Eight flat rectifier switches on a power supply's main board lose 2.3 W each and can only be cooled from above. This sink takes their heat through a soft pad, 0.4 mm thick when squeezed. Seen from the sink's own centre line on the board, the switches fill a row 73 mm long, from 3.4 to 9.4 mm to one side; their tops are 1 mm above the board. Upright copper bars 23.5 mm high stand on both sides, their near faces 10.3 mm away on the switches' side and 3.2 mm on the other. Above the bars there is room for 16 mm toward the switches, 14 mm the other way, and up to 41 mm above the board. Air is blown along the row. The sink may share the 12 V return's potential. 100,000 a year are wanted.

All the heat, 8 x 2.3 = 18 W, comes in at the bottom, and the free air is above the copper bars. The section is the same all along the row, so I extrude it in aluminium 6063 and saw it to 73 mm.

A stem 5 mm thick stands between the bars. From its foot a ledge 3 mm thick reaches 6.5 mm out over the switches, with its underside 1.4 mm above the board: 1 mm for the switch and 0.4 for the pad. It stops 1.3 mm short of the bar. Three thin fins above the ledge use the air between stem and bar.

At 26.5 mm, 3 mm clear of the bars, the stem carries a plate 24.8 mm wide with six upright fins that end at 38 mm. All fins are 1.3 mm thick. Two tapped holes, 67 mm apart in the stem's foot, take screws through the board, which also press the ledge onto the pad.

The part in CadQuery (millimetres):

```python
"""Output heat sink."""

import cadquery as cq

CHIP = (5, 6, 1)
SINK_WEB, SINK_FOOT, SINK_PLATE, FIN_T, FIN_PITCH, SINK_TAP = (8, 26.5), 5, 2.5, 1.3, 4.7, 8
OUTPUT_FINS = (73, 38, 6, -0.5)
SHOE, SHOE_FINS, GAP_PAD_T, GAP_PAD_SQUEEZE = (-9, 3), (10, 15.5, 21), 0.5, 0.1  # the output sink's ledge over the switches

SHOE_Z = CHIP[2] + GAP_PAD_T - GAP_PAD_SQUEEZE

length, height, count, middle = OUTPUT_FINS
fin_height = height - SINK_WEB[1]

# A stem that stands on the board, under a plate with upright fins.
sink = (
    cq.Workplane("YZ", origin=(-length / 2, 0, 0))
    .center(0, SINK_WEB[1] / 2)
    .rect(SINK_FOOT, SINK_WEB[1])
    .extrude(length)
    .center(0, -SINK_WEB[1] / 2)
    .pushPoints([(SHOE[0] / 2, SHOE_Z + SHOE[1] / 2)])
    .rect(-SHOE[0], SHOE[1])
    .extrude(length)
    .pushPoints([(SHOE[0] / 2, z) for z in SHOE_FINS])
    .rect(-SHOE[0], FIN_T)
    .extrude(length)
    .pushPoints([(middle, SINK_WEB[1] + SINK_PLATE / 2)])
    .rect((count - 1) * FIN_PITCH + FIN_T, SINK_PLATE)
    .extrude(length)
    .center(middle, SINK_WEB[1] + fin_height / 2)
    .rarray(FIN_PITCH, 1, count, 1)
    .rect(FIN_T, fin_height)
    .extrude(length)
    .edges("|X")
    .fillet(0.5)
)

sink_screws = (
    cq.Workplane("XY")
    .rarray(length - 6, 1, 2, 1)
    .circle(3 / 2)
    .extrude(SINK_TAP)
)

result = sink.cut(sink_screws)
```
